Ink mist settles on the front of our print head, and a rough wall could scrape its nozzles. Make a shield for both. Coordinates: x from the head's middle, y from the end of its cover toward the wall, z from mid-height.

- The head is 150 high. The cover's left face is at x −42, with M3 threads behind it at y −6, z 0 and ±58. A side lid ends at y −32.5.
- The right wall, x 36 to 42, ends at y 1.
- The nozzle block is 44 × 40 with corners of radius 4.5, centred on x −2, z −25. Its tip is at y 1, and must lie behind the shield's face.
- Touch strips 64 × 8 with corners of radius 2, centred on x −2, z ±61, reach y 3. They must meet the wall first, and move freely.

It is wiped often, and comes off for cleaning. 200 a year.

The face has to lie between the nozzles at y 1 and the touch strips at y 3. A 1 mm sheet with its back at y 1 puts it at y 2: 1 mm ahead of the nozzles and 1 mm behind the strips.

I fold one L from 1 mm DC01 steel, laser cut and powder coated. The front leg reaches across the head and its free edge rests against the end of the right wall, so a knock doesn't push it in. The side leg runs back 34 mm along the cover, to 0.5 mm from the lid, and takes all three M3 screws. With every screw on one side, the shield comes off quickly.

The nozzle opening leaves 1.5 mm all round, and the strips' openings 1 mm, so that they can be pressed. The shield is 144 high, 3 mm short of the head's edges. Two slots, 18 × 3, lie between the screws.

CAD program (FreeCAD, mm):

```python
"""Nose shield. Guards the nozzles and keeps ink mist off the head's front; its origin is at the cover's end."""

import FreeCAD as App
import Part
from FreeCAD import Vector

X, Y, Z = Vector(1, 0, 0), Vector(0, 1, 0), Vector(0, 0, 1)
BOTH = (-1, 1)
CLEAR = {3: 3.4, 4: 4.5, 5: 5.5, 6: 6.6, 8: 9}
HEAD_X = 42
HEAD_Z = 75
HEAD_L = 406
NOSE_Y = 400
NOSE_ZS = (-58, 0, 58)
SHIELD_T, SHIELD_L, SHIELD_SLOT, SHIELD_SLOT_Z = 1, 34, (18, 3), 29
CONTACT = (64, 8, 5)
CONTACT_Z = 61
NOZZLE_AT = (-2, -25)
NOZZLE = (44, 40)


def pad(point, way, across, size, depth, radius):
    """A rectangle with round corners, extruded from a point; at half its width the ends are round."""
    u, v = size[0] / 2, size[1] / 2
    if radius == v:
        a = u - radius
        wire = Part.Wire([
            Part.LineSegment(Vector(-a, -v, 0), Vector(a, -v, 0)).toShape(),
            Part.Arc(Vector(a, -v, 0), Vector(u, 0, 0), Vector(a, v, 0)).toShape(),
            Part.LineSegment(Vector(a, v, 0), Vector(-a, v, 0)).toShape(),
            Part.Arc(Vector(-a, v, 0), Vector(-u, 0, 0), Vector(-a, -v, 0)).toShape(),
        ])
        shape = Part.Face(wire).extrude(Z * depth)
    else:
        box = Part.makeBox(size[0], size[1], depth, Vector(-u, -v, 0))
        corners = [e for e in box.Edges if e.BoundBox.ZLength > depth / 2]
        shape = box.makeFillet(radius, corners)
    turn = App.Rotation(across, way.cross(across), way, "ZXY")
    return shape.transformed(App.Placement(Vector(*point), turn).toMatrix())


def folded(t, height):
    """Sheet of thickness t, bent at its corner with an inside radius of t."""
    z = -height / 2
    outer, inner = -HEAD_X - t, -HEAD_X
    end = 2 * t - SHIELD_L
    bend = Vector(inner + t, 0, z)
    diagonal = Vector(-1, 1, 0).normalize()

    a = Vector(outer, end, z)
    b = Vector(outer, 0, z)
    c = Vector(bend.x, 2 * t, z)
    d = Vector(HEAD_X, 2 * t, z)
    e = Vector(HEAD_X, t, z)
    f = Vector(bend.x, t, z)
    g = Vector(inner, 0, z)
    h = Vector(inner, end, z)
    wire = Part.Wire([
        Part.LineSegment(a, b).toShape(),
        Part.Arc(b, bend + diagonal * (2 * t), c).toShape(),
        Part.LineSegment(c, d).toShape(),
        Part.LineSegment(d, e).toShape(),
        Part.LineSegment(e, f).toShape(),
        Part.Arc(f, bend + diagonal * t, g).toShape(),
        Part.LineSegment(g, h).toShape(),
        Part.LineSegment(h, a).toShape(),
    ])
    return Part.Face(wire).extrude(Z * height)


t = SHIELD_T
sheet = folded(t, 2 * HEAD_Z - 6)
cuts = [Part.makeCylinder(CLEAR[3] / 2, t, Vector(-HEAD_X, NOSE_Y - HEAD_L, z), -X) for z in NOSE_ZS]
cuts.append(pad((NOZZLE_AT[0], t, NOZZLE_AT[1]), Y, X, (NOZZLE[0] + 3, NOZZLE[1] + 3), t, 5))
for s in BOTH:
    cuts.append(pad((NOZZLE_AT[0], t, s * CONTACT_Z), Y, X, (CONTACT[0] + 2, CONTACT[1] + 2), t, 2))
    cuts.append(pad((-HEAD_X, NOSE_Y - HEAD_L, s * SHIELD_SLOT_Z), -X, Z, SHIELD_SLOT, t, SHIELD_SLOT[1] / 2))

result = sheet.cut(cuts).removeSplitter()
Part.show(result)
```
